A rack-carrying robot turns its load plate through a toothed slewing ring. Design the gear on the motor's reducer that drives it.

The ring has 168 outer teeth of module 2.5, 20° pressure angle, 26 wide, and its centre is 240 from the shaft's. Heights count from the shaft's shoulder: the ring's teeth run from 1 to 27, and the load plate passes at 35. The shaft is 14 in diameter with a 5 x 5 x 20 key and ends at 27.5 with an M5 thread, for a clamping washer 3.5 thick.

Peak torque is 34 N m, in both directions, with many short starts. The mesh runs in dusty air and the centre distance can be adjusted a little. 300 a year.

The centre distance fixes the tooth count: 2 x 240/2.5 − 168 = 24, a ratio of 7. With 24 teeth nothing is undercut.

At the 30 mm pitch radius, 34 N m makes a tooth force of 1.13 kN. Bending at the root is 1,130/(26 x 2.5 x 0.34) = 51 MPa. Tooth strength is therefore no issue; wear from dust and reversals is. So I take 42CrMo4, turned, hobbed and hardened through.

The gear is 28 long and covers the ring's teeth with 1 to spare at each end. The shaft ends 0.5 below its upper face, so the end washer clamps the gear and not the shaft. Washer and gear together reach 31.5, clear of the load plate. The teeth are thinned by 0.15 for backlash. The bore is ground after hardening, and its keyway is 2.3 deep. There is no hub, so both faces are plain.

The model, in FreeCAD:

```python
"""Pinion."""

import math

import FreeCAD as App
import Part
from FreeCAD import Vector


def polar(r, angle):
    return Vector(r * math.cos(math.radians(angle)), r * math.sin(math.radians(angle)), 0)


SHAFT_D = 14
KEY_W = 5
KEY_HUB_DEPTH = 2.3
MODULE = 2.5
PINION_TEETH = 24
BACKLASH = 0.15
PINION_L = 28


def gear(teeth, phase=0):
    """An involute spur gear's outline, with a tooth at the angle phase; each flank is one arc."""
    pitch = MODULE * teeth / 2
    base, root, tip = pitch * math.cos(math.radians(20)), pitch - 1.25 * MODULE, pitch + MODULE
    involute = lambda r: math.tan(a := math.acos(base / r)) - a
    half = lambda r: math.degrees((math.pi * MODULE / 2 - BACKLASH) / (2 * pitch) + involute(pitch) - involute(r))
    low, edges = max(base, root), []
    for k in range(teeth):
        a, step = phase + 360 * k / teeth, 360 / teeth
        if low > root:
            edges.append(Part.makeLine(polar(root, a - half(low)), polar(low, a - half(low))))
        edges.append(Part.Arc(*[polar(r, a - half(r)) for r in (low, pitch, tip)]).toShape())
        edges.append(Part.Arc(*[polar(tip, a + s * half(tip)) for s in (-1, 0, 1)]).toShape())
        edges.append(Part.Arc(*[polar(r, a + half(r)) for r in (tip, pitch, low)]).toShape())
        if low > root:
            edges.append(Part.makeLine(polar(low, a + half(low)), polar(root, a + half(low))))
        edges.append(Part.Arc(*[polar(root, a + t) for t in (half(low), step / 2, step - half(low))]).toShape())
    return Part.Face(Part.Wire(edges))


def keyed_bore(d, length):
    """A bore with its DIN 6885 keyway toward +x."""
    bore = Part.makeCylinder(d / 2, length)
    keyway = Part.makeBox(d / 2 + KEY_HUB_DEPTH, KEY_W, length, Vector(0, -KEY_W / 2, 0))
    return bore.fuse(keyway).removeSplitter()


pinion = gear(PINION_TEETH).extrude(Vector(0, 0, PINION_L))
pinion = pinion.cut(keyed_bore(SHAFT_D, PINION_L))

result = pinion
Part.show(result)
```
